- Carries the product's name on the camera head of an outdoor inspection robot, where visitors and service staff see it first.
- It goes on a flat, upright, powder-coated face of the head's housing, 160 mm wide and 47 mm high.
- The housing's wall is 3 mm aluminium and seals the electronics behind it, so it must not be drilled for this.
- The head turns all day and passes close to people: no sharp corners, and as little standing proud as possible.
- Sun, rain and cleaning with a wet cloth, from -20 to 55 °C, for the life of the robot.
- No load but its own weight.
- One on each robot, 100 robots a year.

Since the wall can't be drilled, the plate has no holes and is glued on. Its full back, 66 x 26 mm or about 17 cm², holds a weight of some 14 g.

Stainless 304 is the safe choice under paint outdoors: if the paint chips at an edge, no rust runs down the housing. The blank is lasered from 1 mm sheet, stiff enough to stay flat while the glue sets and hardly proud of the face. The painted front takes the lettering.

At 66 x 26 mm it leaves a clear margin on the 47 mm high face, so it needn't be placed to the millimetre. The corners are rounded to 1.5 mm, which keeps them from catching a cloth or a sleeve.

CAD program (CadQuery, mm):

```python
"""Name plate."""

import cadquery as cq

result = cq.Workplane("XY").rect(66, 26).extrude(1).edges("|Z").fillet(1.5)
```
